A bushing is lowered into a slotted stand and has to be caught behind the slot's lips. Design the piece that catches it. The datum is the axis of the M8 bolt that passes through it; its front face bears on the lips.

The slot is 30 mm wide. In front of the piece lies a stainless spacer, 28 mm wide and 4.76 mm thick, running from 20 mm below the axis to 46 mm above. The lips are up to 3 mm thick and enter the gap from below as the unit comes down on a long stick, seldom well aligned. Behind sits a lock washer 14.8 mm across.

At worst the lips push back with about 2.3 kN in all, near the top of the piece. A clamp foot, 15 mm over its corners, passes 53 mm above the axis and must stay clear. Damp vaults.

A 61 mm disc reaches 15.5 mm past each side of the slot, and its top edge stays well below the clamp foot. The lips start only about 1 mm outside the spacer's sides, so the 2.3 kN has only a short lever on the disc. I take 1.9 mm sheet, to be tested at that load.

It is laser cut from 304 and welded to the spacer. Beads on the front face would hold the lips off, so it is held by two plug welds made from behind, through 7 mm holes, and by a fillet where the rim crosses the spacer. The plugs sit 20 mm above the axis and 18 mm apart, inside the spacer's width and near the top, where the lips push.

For a poorly aimed start, the lower edge is ground at 10° on its front face down to a 0.5 mm land. That opens the gap by about 0.7 mm at the slot's edges, where the lips enter first.

CAD program (FreeCAD, mm):

```python
"""Parking disc. The bolt's axis is Z, +Y points down, and the front face lies at Z = SHEET."""

import FreeCAD as App
import Part
from FreeCAD import Vector

SHEET = 1.9
BOLT_HOLE = 9
DISC_D = 61
PLUG_D, PLUG_PITCH, PLUG_AT = 7, 18, 20  # holes for the disc's plug welds
LEAD_LAND = 0.5
DISC_LEAD = 10
PLUGS = [Vector(side * PLUG_PITCH / 2, -PLUG_AT, 0) for side in (-1, 1)]

disc = Part.makeCylinder(DISC_D / 2, SHEET)

lead = Part.makeBox(2 * DISC_D, 2 * DISC_D, DISC_D, Vector(-DISC_D, -DISC_D, 0))
lead.rotate(Vector(0, 0, 0), Vector(1, 0, 0), -DISC_LEAD)
lead.translate(Vector(0, DISC_D / 2, LEAD_LAND))
disc = disc.cut(lead)

disc = disc.cut(Part.makeCylinder(BOLT_HOLE / 2, 3 * SHEET, Vector(0, 0, -SHEET)))
for plug in PLUGS:
    disc = disc.cut(Part.makeCylinder(PLUG_D / 2, 3 * SHEET, plug - Vector(0, 0, SHEET)))

result = disc
Part.show(result)
```
